To be moved, a 550 kg robot arm is lifted by four brackets, two on each side. This part is the bracket's outrigger, welded to the middle of an upright foot plate 120 mm wide and 60 high. Measured outward from that plate, hoses and joints stand out as far as 80 mm. Fork tines of up to 120 x 60 mm run fore and aft with their centres about 230 mm out. A crane hook must fit as well, with its sling leaning up to 30° toward the arm. On uneven lifts two opposite brackets carry everything, 2.7 kN upward each. We need 1,600 a year.

Everything the part must do lies in one upright plane, so it is a single laser-cut profile in 20 mm S235, with no bends or machining.

A closed 130 x 84 mm pocket, centred 232 mm out, takes the tine with play. It starts 167 mm out, well past the hoses, and being closed it cannot slip off. Above it a 28 mm hole takes the hook, 250 mm out and 152 up, with about 17 mm of steel at its thinnest side.

The neck at the foot is the weak place. A leaning sling bends it with 2.7 x (250 + 152 x tan 30°) = 912 N m. At 52 mm height and 20 mm thickness that is 101 MPa, less than half of the yield stress. The 52 mm edge also leaves 4 mm above and below on the foot for the weld. Wide radii lead the neck into the frame round the pocket.

CAD program (build123d, mm):

```python
"""Transport eye."""

from typing import NamedTuple
from build123d import *

LEAD = 0.5  # lead-in chamfer
RUNOUT = 3  # pitches of drilled hole under a blind thread
PITCHES = {3: 0.5, 4: 0.7, 5: 0.8, 6: 1, 8: 1.25, 10: 1.5, 12: 1.75, 16: 2, 20: 2.5, 9.73: 0.907, 13.16: 1.337, 18: 1, 25: 1.5}  # coarse; then G1/8, G1/4, sensor and gland


class Boss(NamedTuple):
    """Milled away round a boss of diameter d, out to rim and from the plane up by height."""
    what: str
    plane: Plane
    d: float
    rim: float
    height: float


class Holes(NamedTuple):
    """Like holes that enter from the plane. kind: drilled, reamed, or tapped (d is then the thread).
    passage: how deep the tap drill goes on to open into a room. runout: how many pitches it goes past the tap in a blind hole."""
    what: str
    plane: Plane
    spots: tuple
    d: float
    depth: float
    kind: str = "drilled"
    through: bool = False
    passage: float = 0
    runout: float = RUNOUT

    def places(self, above=0):
        return [self.plane.location * Pos(x, y, above) for x, y in self.spots]


def outline(plane, size):
    """A circle, a slot or a rounded rectangle about the plane's origin, or a list of corners."""
    if isinstance(size, list):
        return polygon(plane, size)
    with BuildSketch(plane) as sketch:
        if not isinstance(size, tuple):
            Circle(size / 2)
        elif size[1] == 2 * size[2]:
            SlotOverall(size[0], size[1])
        else:
            RectangleRounded(*size)
    return sketch.sketch


def cutters(f):
    """The solids that a feature takes away."""
    with BuildPart() as tool:
        if isinstance(f, Boss):
            rod(f.rim, 0, f.height, bore=f.d)
        elif isinstance(f, Holes):
            rod(f.d, -f.depth, 0)
            if f.kind == "tapped" and not f.through:
                rod(round(f.d - PITCHES[f.d], 1), -max(f.depth + f.runout * PITCHES[f.d], f.passage), 0)
        elif f.fit and isinstance(f.size, tuple):
            taper(Plane.XY, (-f.depth, f.size), (-LEAD, f.size), (0, (f.size[0] + 2 * LEAD, f.size[1] + 2 * LEAD, f.size[2] + LEAD)))
        elif f.fit:
            r = f.size / 2
            spin([(0, -f.depth), (r, -f.depth), (r, -LEAD), (r + LEAD, 0), (0, 0)])
        else:
            extrude(outline(Plane.XY.offset(-f.depth), f.size), f.depth + f.stock)
    return [place * tool.solid() for place in (f.places() if isinstance(f, Holes) else [f.plane.location])]


def machine(*features):
    """Cuts the features from the part that is being built."""
    add([solid for f in features for solid in cutters(f)], mode=Mode.SUBTRACT)


def polygon(plane, points):
    """A closed outline; a third number rounds that corner."""
    with BuildSketch(plane) as sketch:
        with BuildLine():
            Polyline(*[p[:2] for p in points], close=True)
        make_face()
        for x, y, radius in (p for p in points if len(p) == 3):
            fillet(sketch.vertices().sort_by_distance((x, y, 0))[0], radius)
    return sketch.sketch


def spin(points, about=Plane.XY, mode=Mode.ADD):
    """Revolves an outline of (radius, height) round the plane's normal."""
    section = polygon(Plane(about.origin, x_dir=about.x_dir, z_dir=-about.y_dir), points)
    revolve(section, Axis(about.origin, about.z_dir), mode=mode)


def rod(d, start, end, bore=0, mode=Mode.ADD):
    """A cylinder or tube along z."""
    spin([(bore / 2, start), (d / 2, start), (d / 2, end), (bore / 2, end)], mode=mode)


def taper(plane, *levels, mode=Mode.ADD):
    """A drafted block through (height, size) levels."""
    loft([outline(plane.offset(height), size) for height, size in levels], ruled=True, mode=mode)


class Sheet(NamedTuple):
    """A laser-cut piece that lies on z = 0. cuts: (shape, spots) that the laser takes out; holes are machined afterwards."""
    thick: float
    shape: object
    cuts: tuple = ()
    flaps: tuple = ()
    holes: tuple = ()


def blank(leg):
    with BuildSketch() as sketch:
        add(outline(Plane.XY, leg.shape))
        for shape, spots in leg.cuts:
            cut = outline(Plane.XY, shape)
            with Locations(*spots):
                add(cut, mode=Mode.SUBTRACT)
    return sketch.sketch


def fold(s):
    """Adds a sheet piece to the part that is being built."""
    extrude(blank(s), s.thick, dir=(0, 0, 1))
    for flap in s.flaps:
        edge = Face(Wire.make_polygon([(*flap.start, 0), (*flap.end, 0), (*flap.end, s.thick), (*flap.start, s.thick)]))
        revolve(edge, flap.axis(s.thick), 90)
        extrude(flap.plane(s.thick) * blank(flap), s.thick, dir=flap.plane(s.thick).z_dir)
    if s.holes:
        machine(*s.holes)


EYE_THICK = 20
BRACKET_EYE = Sheet(EYE_THICK, [(0, -26), (130, -26, 80), (200, -6, 60), (330, -6, 45), (330, 140, 35), (290, 145, 12), (250, 212, 28), (210, 145, 12), (135, 140, 35), (135, 26, 30), (0, 26)],
                    (((130, 84, 16), ((232, 67),)), (28, ((250, 152),))))  # a pocket for the fork, and an eye for the hook
sheet = BRACKET_EYE

with BuildPart() as piece:
    fold(sheet)

result = piece.part
```
